- Job: hold the depth setting of a threaded steel tube in an aluminium body, so that it doesn't creep while the tool is used.
- Tube thread: M24 x 1.5.
- Datum: the body's flat front face, 33 mm in diameter, against which the part jams.
- Ahead of that face the tube has 6 mm of thread, then a 22 mm relief 2.5 mm long, then a 24.6 mm shoulder. The part must be able to back off by 2.5 mm.
- It is turned with an ordinary open spanner, now and then, in a van.
- The riveting load, up to 12 kN, pushes the tube back towards the body and passes through the part, on top of its own tightening.
- Space for the tool in its drawer: 45 mm high.
- Damp surroundings. 30,000 needed each year.

Only 8.5 mm lies between the body's face and the tube's shoulder, and 2.5 mm of that must stay free for backing off. That makes the nut 6 mm thick, which still gives four turns of the 1.5 mm thread, enough for the riveting load: 12 kN on about 340 mm² of thread (π x 24 x 6 mm, three quarters of it metal) is 35 MPa in shear. With as much again from tightening it is 71 MPa, and soft C10C yields in shear at over 100 MPa.

A hexagon 30 mm across flats takes a common spanner and leaves 3 mm of wall outside the thread. Its corners measure 34.6 mm, well inside the 45 mm space.

The stress is low and the shape simple, so I use soft C10C, cold headed and pierced, then tapped and zinc plated. Milling a hexagon would waste bar at this volume. Both ends are chamfered at 30 degrees, so either face can go against the body.

The model, in CadQuery:

```python
"""Lock nut."""

from math import cos, radians, tan
import cadquery as cq

TUBE_THREAD = 24
LOCK_AF, LOCK_T = 30, 6


def spin(points):
    """Revolves an outline of (radius, z) points about z."""
    return cq.Workplane("XZ").polyline(points).close().revolve(360, (0, 0, 0), (0, 1, 0))


af = LOCK_AF
z0 = 0
z1 = LOCK_T
bore = TUBE_THREAD

drop = af * 0.1 * tan(radians(30))
result = (
    cq.Workplane("XY")
    .workplane(offset=z0)
    .polygon(6, af / cos(radians(30)))
    .extrude(z1 - z0)
    .intersect(
        spin([(bore / 2, z0), (af * 0.49, z0), (af * 0.59, z0 + drop), (af * 0.59, z1 - drop), (af * 0.49, z1), (bore / 2, z1)])
    )
)
```
